One operator's panel is needed per vehicle, 24 a year. It closes an opening of 760 × 180 in a sloping housing roof. Datum: the opening's middle, x to the right and y up the slope.

Threads for M5 screws wait in the roof at (±390, ±100). Emergency buttons with 40 mm heads stand beside the panel at (±485, 45).

It carries a touch panel to the right of the middle: a body of 191.4 × 137.4 goes through, a 220 × 150 bezel lies on top, and M4 inserts sit 208 × 120 apart. To the left come a joystick, a key switch and a reset button, all for 22 mm holes, with 29.5 mm collars and contact blocks 38 long behind. The joystick should be at the left hand, free of the others. The panel is lifted off with everything on it for wiring. Indoor use.

A flat plate is enough, because the roof supports it all round. I take 2 mm DC01, laser cut, brushed and painted light grey. At 24 a year the laser cuts all openings in one run, and a later change of switch costs nothing in tools.

The plate is 800 × 220 with 8 mm corners. It laps the opening by 20 mm on every side, which gives the four M5 screws their rim, and it ends 65 mm short of the emergency buttons' heads.

The touch panel's cut-out is 192 × 138 at x = 60, a fit of 0.3 mm a side, with four 4.5 mm holes that the bezel hides.

The three switch holes are 22.3 mm. The joystick is outermost at (-315, 30). The key is at (-260, 65) and the reset button at (-260, -30), 95 mm apart, so their contact blocks don't meet. Edges are broken by 0.3 mm, since the panel is handled.

CAD program (FreeCAD, mm):

```python
"""Console."""

import FreeCAD as App
import Part
from FreeCAD import Vector

SKIN = 2
CLEAR = {3: 3.4, 4: 4.5, 5: 5.5, 6: 6.6, 8: 9, 10: 11, 12: 13.5}  # clearance holes
EDGE_BREAK = 0.3  # cut edges that a hand meets are broken so far; blanks too large or heavy for the tumbler are brushed
BUTTON_HOLE = 22.3
CONSOLE_W = 800
CONSOLE_L = 220
CONSOLE_SCREWS = [(x, y) for x in (-390, 390) for y in (-100, 100)]
SCREEN_W, SCREEN_H, SCREEN_X, SCREEN_SCREWS = 192, 138, 60, (208, 120)
JOYSTICK_AT = (-315, 30)
KEY_SWITCH_AT = (-260, 65)
RESET_AT = (-260, -30)
BOTH = (-1, 1)


def holes(d, points):
    """Round holes through the skin."""
    return [Part.makeCylinder(d / 2, SKIN + 2, Vector(x, y, -1)) for x, y in points]


def grid(w, h):
    return [(x * w / 2, y * h / 2) for x in BOTH for y in BOTH]


def break_edges(part, t, size):
    """Breaks the free cut edges of the part, a sheet t thick, on both of its faces. Size 0 leaves the blank as it is cut."""
    if not size:
        return part
    rims = [e for e in part.Edges if abs(e.CenterOfMass.z - t / 2) > 0.001 and not e.isClosed()]
    return part.makeChamfer(size, rims)


console = Part.makeBox(CONSOLE_W, CONSOLE_L, SKIN, Vector(-CONSOLE_W / 2, -CONSOLE_L / 2, 0))
console = console.makeFillet(8, [e for e in console.Edges if abs(e.Length - SKIN) < 0.001])

cutters = holes(CLEAR[5], CONSOLE_SCREWS)
cutters += holes(BUTTON_HOLE, [JOYSTICK_AT, KEY_SWITCH_AT, RESET_AT])
cutters.append(Part.makeBox(SCREEN_W, SCREEN_H, SKIN + 2, Vector(SCREEN_X - SCREEN_W / 2, -SCREEN_H / 2, -1)))
cutters += holes(CLEAR[4], [(SCREEN_X + x, y) for x, y in grid(*SCREEN_SCREWS)])
console = console.cut(cutters)
console = break_edges(console, SKIN, EDGE_BREAK)

result = console
Part.show(result)
```
